On the upright screw of our gantry a locknut holds two angular-contact bearings. A spacer is missing between them: one per gantry, 300 a year.

- Screw end: 8 mm, with an M8 × 1 thread for the nut.
- Bearing: 8 × 22 × 7 mm. Its inner ring is 12.5 mm across at the face; the standing seal and outer ring begin at 13.1 mm.
- A fixed plate, 4 mm thick, lies on the outer ring's face and has a 17 mm hole.
- The locknut is 18 mm across and turns with the screw. It must not touch the plate.

The screw pushes with up to 2,100 N both ways, besides the nut's own clamping. The spacer sits outside the bearing's seal, under the module's lid; room air and some dust come in through the slots beside the lid.

The locknut is wider than the plate's hole, so it cannot reach the bearing by itself. A collar 5 mm long passes through the 4 mm plate and keeps the nut 1 mm clear of it.

Its outside is 12.5 mm with 0.3 mm chamfers, so it presses on the inner ring only and leaves 2.25 mm to the plate's hole all round. The 8.1 mm bore slips over the thread.

The chamfered face has π/4 × (11.9² − 8.1²) = 60 mm², so 2,100 N gives 35 MPa before the clamping. C45 takes that easily.

It is turned, drilled and parted off the bar, then faced to length, since the nut clamps through both faces. Last it is blackened and oiled against rust, as bare C45 would rust in room air.

The part in CadQuery (millimetres):

```python
"""Z collar."""

import cadquery as cq

B708_BORE = 8
COLLAR_L = 5

bore, d, length = B708_BORE + 0.1, 12.5, COLLAR_L
edge = 0.3

result = (
    cq.Workplane("XY")
    .circle(d / 2)
    .extrude(length)
    .faces("<Z or >Z")
    .edges()
    .chamfer(edge)
    .faces(">Z")
    .workplane()
    .hole(bore)
)
```
